A tracked mower's running gear bolts to the outside of its tub, whose side wall is only 4 mm steel. Please design the part inside the wall that receives the rear mount's four M10 bolts.

Datum is the centre of the bolt pattern. The holes lie on 94 x 38 mm, turned 5 degrees so that the rear end is lower. The bolts reach 11 mm past the wall's inner face. The outside mount plate is 76 mm high.

The tub's floor is 50 mm below the datum, with a 4 mm inside bend radius. An 8 mm cross plate, cut to suit, meets the part on the datum's vertical and reaches 26 mm above it. A drive motor hangs almost against the wall, its underside 40 mm above the datum. A gearbox starts 68 mm behind.

Worst load is 1.7 kN upward, 125 mm outside the wall. It gets wet. We need 600 a year.

The load makes a moment of 1.7 kN x 125 mm = 213 Nm. The mount plate pivots on one edge, with the far bolt row 57 mm away, so that row pulls with 3.7 kN, or 1.9 kN a bolt. The 4 mm wall alone has too little thread for an M10 at its full tightening torque.

I use a 10 mm plate of S355, laser-cut and then tapped, which gives each M10 one diameter of thread. It can be welded to the wall and the cross plate. As it gets wet, it is painted with the tub after welding, with the threads plugged. No torch reaches the lower edge in its 4 mm gap, so sealant must close that seam after painting.

The plate is 128 mm long and 80 mm high. Its lower edge starts 4 mm above the floor, clear of the bend. Its top stops 34 mm above the datum, which leaves 6 mm under the motor. The rear edge clears the gearbox by 4 mm. The cross plate lands at mid-length, so it ties both bolt columns across the tub. The holes follow the 5 degree tilt while the edges stay square to the floor.

CAD program (CadQuery, mm):

```python
"""Rear doubler. X points to the rear and Y up, square to the tub's floor.
The origin is the track sprocket's axis; the brief's datum lies at X -139.8, Y -25.9."""

import math

import cadquery as cq

SPROCKET_AT = (872, 222)
DECK_PITCH = 5  # the tub leans nose down
PLATE_T, PLATE_R = 4, 4  # the tub's thickness and inside bend radius
TUB_BOTTOM = -80
FLOOR = TUB_BOTTOM + PLATE_T
DOUBLER_T, DOUBLER_WIDTH, REAR_DOUBLER_TOP = 10, 128, 8  # inside the walls at the track mounts
MOUNT_X = (412, 735)
MOUNT_Z = 184
MOUNT_HOLES = [(x, z) for x in (-47, 47) for z in (-19, 19)]


def on_deck(x, z):
    """Turns a place measured level with the ground into this program's X and Y, which tilt with the tub."""
    dx, dz = x - SPROCKET_AT[0], z - SPROCKET_AT[1]
    c, s = math.cos(math.radians(DECK_PITCH)), math.sin(math.radians(DECK_PITCH))
    return dx * c + dz * s, dz * c - dx * s


x = round(on_deck(MOUNT_X[1], MOUNT_Z)[0])
bottom, top = FLOOR + PLATE_R, REAR_DOUBLER_TOP
bolts = [(MOUNT_X[1] + dx, MOUNT_Z + dz) for dx, dz in MOUNT_HOLES]

result = (
    cq.Workplane("XY", origin=(x, bottom, 0))
    .box(DOUBLER_WIDTH, top - bottom, DOUBLER_T, centered=(True, False, False))
    .faces(">Z")
    .workplane(origin=(0, 0, 0))
    .pushPoints([on_deck(*p) for p in bolts])
    .hole(10)
)
```
